- One of the lifting propellers of a 10 kg delivery drone. It turns anticlockwise seen from above.
- It must give 16.4 N at 4,200 rpm for no more than 0.5 N m, and 30 N at 5,800 rpm for no more than 0.85 N m.
- The nearest rotor axis is 404 mm away and carries a propeller of the same size. The discs may not overlap.
- The motor has a 4 mm shaft that stands 6.5 mm out of a flat face 22 mm across, with two M3 threads 12 mm apart. A 22 mm plate clamps the propeller from the other side.
- Some motors stand upright and others hang upside down. The same propeller has to fit both.
- Rain, and small knocks in handling.
- 600 a year.

At 600 a year a twisted blade is worth a mould, and glass-filled nylon takes knocks. The diameter is 380 mm, which leaves 24 mm to the neighbouring disc. Three blades supply the area that a larger disc would otherwise give.

Seen from above, the blade is widest, 39 mm, between 56 and 80 mm radius. The blade angle falls from 24° there to 11° at the tip, because the tip moves faster. Towards the hub the blade flattens to 6°, so that its root fits within the 8 mm hub. Thickness goes from 4.2 mm to 1.2 mm, with edges of 0.8 mm. I estimate 0.38 N m in hover and 0.72 N m at full speed, to be tested.

The 4.1 mm bore and two 3.2 mm holes go right through, so the hub clamps from either face. Pockets 5.5 mm deep core it out beside a 7.4 mm band that holds the screws. Each propeller is balanced by sanding its heavy tips.

CAD program (CadQuery, mm):

```python
"""Anticlockwise propeller."""

import math
import cadquery as cq

SHAFT_D = 4
HUB_D = 24
HUB_H = 8
HUB_PITCH = 12
BLADES = 3
BLADE = [(8, 15, 6, 4.2), (20, 19, 15, 4.2), (36, 30, 23, 3.9), (56, 39, 24, 3.5), (80, 39, 21, 3.1), (106, 34, 17, 2.7), (132, 29, 15, 2.3), (156, 23, 13, 1.9), (176, 16, 12, 1.5), (190, 8, 11, 1.2)]
BLADE_EDGE = 0.8


def blade_section(r, chord, angle, thick, hand):
    """A cambered aerofoil; the leading edge lies toward +y on an anticlockwise blade."""
    rise, body = math.tan(math.radians(angle)), thick - BLADE_EDGE
    at = lambda share, h: (hand * (0.42 - share) * chord, (0.42 - share) * chord * rise + h)
    form = [(0, 0), (0.08, 0.6), (0.3, 1), (0.65, 0.68), (1, 0)]
    back = [at(s, BLADE_EDGE / 2 + 0.85 * body * f) for s, f in form]
    face = [at(s, -BLADE_EDGE / 2 - 0.15 * body * f) for s, f in form]
    return (
        cq.Workplane("YZ", origin=(r, 0, 0))
        .spline(back)
        .lineTo(*face[-1])
        .spline(face[::-1])
        .close()
        .val()
    )


hand = 1

blade = cq.Workplane(obj=cq.Solid.makeLoft([blade_section(*row, hand) for row in BLADE]))

r, h = HUB_D / 2, HUB_H / 2
rotor = (
    cq.Workplane("XZ")
    .polyline([(0, -h), (r - 0.2, -h), (r, 2 - h), (r, h - 1), (r - 0.2, h), (0, h)])
    .close()
    .revolve(360, (0, 0, 0), (0, 1, 0))
)
for i in range(BLADES):
    rotor = rotor.union(blade.rotate((0, 0, 0), (0, 0, 1), i * 360 / BLADES))

cores = (
    cq.Sketch()
    .circle(r - 2.4)
    .rect(HUB_D, 7.4, mode="s")
    .vertices()
    .fillet(1)
)
base = cq.Workplane("XY", origin=(0, 0, -h))
rotor = rotor.cut(base.placeSketch(cores).extrude(HUB_H - 2.5, taper=1))

# hub face: 4 pilot, two M3 at 12
bores = (
    cq.Workplane("XY", origin=(0, 0, -h))
    .circle((SHAFT_D + 0.1) / 2)
    .pushPoints([(HUB_PITCH / 2, 0), (-HUB_PITCH / 2, 0)])
    .circle(3.2 / 2)
    .extrude(HUB_H)
)
rotor = rotor.cut(bores)

result = rotor
```
